Design the end piece through which a hose feeds a cooling-water manifold. The manifold is a stainless rectangular tube, 30 x 50 mm outside with a 6 mm wall, so its bore is only 18 x 38 mm. The hose tail has an M20 x 1.5 stud, 10 mm long, with a sealing ring under a 27 mm hexagon. It goes in on the tube's centreline.

Pressure is 4 bar, and the hose is moved about by a travelling welding head. A second tube hangs 4 mm away, so nothing may stand out sideways by more than 1 mm. The joint to the tube must be tight for good. Each machine has two, which makes 24 a year.

The stud is 20 mm across and the tube's bore only 18 mm, so the whole thread has to fit in front of the tube. That sets the thickness: 12 mm holds the 10 mm stud with 2 mm to spare, and gives it more than six turns.

The outline is the tube's own, 30 x 50 mm. It stays clear of the neighbouring tube and is welded all round its edge. Stainless steel 304 matches the tube, so they weld well and resist rust equally. Beside the thread 5 mm of metal remains at the narrowest place. The water pushes with only 0.4 x 18 x 38 = 274 N, so that is ample.

The flat outer face takes the hose tail's sealing ring. The blank is laser-cut from plate with its hole, and the thread is tapped afterwards.

CAD program (CadQuery, mm):

```python
"""Manifold inlet."""

import cadquery as cq

MANIFOLD_TUBE = (30, 50, 6)
MANIFOLD_END_T = 12
INLET_THREAD = (20, 1.5)

inlet = (
    cq.Workplane("XY")
    .rect(*MANIFOLD_TUBE[:2])
    .circle(INLET_THREAD[0] / 2)
    .extrude(MANIFOLD_END_T)
)

result = inlet
```
